Keep a ball bearing down in its pocket in a plastic housing.

- Datum: the housing's floor, on the shaft's axis. The bearing's top face is flush with it.
- Bearing: 19 mm outside. Its outer ring shows a face from 16 to 19 mm across; nothing may touch what lies inside that. The seal next to this face lies 0.3 mm lower.
- Two plastic bosses end flush with the floor, at x = ±17.5, with 2.3 mm holes for tapping screws.
- A 10 mm hexagon nut on the shaft is tightened from above with a socket, after this part is in.
- A coupling turns 3.5 mm above the floor, over the shaft.
- Other bosses begin at x = ±27.6, and a switch's well at y = 14.3.
- Load: 290 N upward from the outer ring, held for weeks.
- Damp air. Yearly need: 3,000.

The height is what limits this part: it must carry 290 N in less than 3.5 mm. A flat plate of stainless 304, 3 mm thick, leaves 0.5 mm under the coupling. It is laser cut, with no bends.

The hole is 16 mm, so the plate bears on the outer ring alone and a socket for the nut passes through. Each screw takes 145 N. At the middle the moment is about 145 × (17.5 - 5.6) = 1.7 N m, on two strips that are 12 mm wide together: 96 MPa. Plate of half the thickness would see four times that and yield.

The outline is 46 × 28 mm. That leaves 4.6 mm before the outer bosses at each end and 0.3 mm before the switch's well. The screw holes are 3.4 mm, which gives 2.9 mm screws some play, so the bearing's pocket and not the plate sets the shaft's place. The plate can shift 0.25 mm, which brings the hole's edge over the bearing's seal, but the seal lies 0.3 mm lower and isn't touched. Tumbling takes off the burrs.

CAD program (build123d, mm):

```python
"""Bearing plate."""

from build123d import *

CLEAR_3 = 3.4
PLATE_L, PLATE_W, PLATE_T, PLATE_HOLE, PLATE_SCREW_X, PLATE_R = 46, 28, 3, 16, 17.5, 5  # its hole admits a socket for the bearing's nut

with BuildPart() as plate:
    with BuildSketch():
        RectangleRounded(PLATE_L, PLATE_W, PLATE_R)
        Circle(PLATE_HOLE / 2, mode=Mode.SUBTRACT)
        with Locations((-PLATE_SCREW_X, 0), (PLATE_SCREW_X, 0)):
            Circle(CLEAR_3 / 2, mode=Mode.SUBTRACT)
    extrude(amount=PLATE_T)

result = plate.part
```
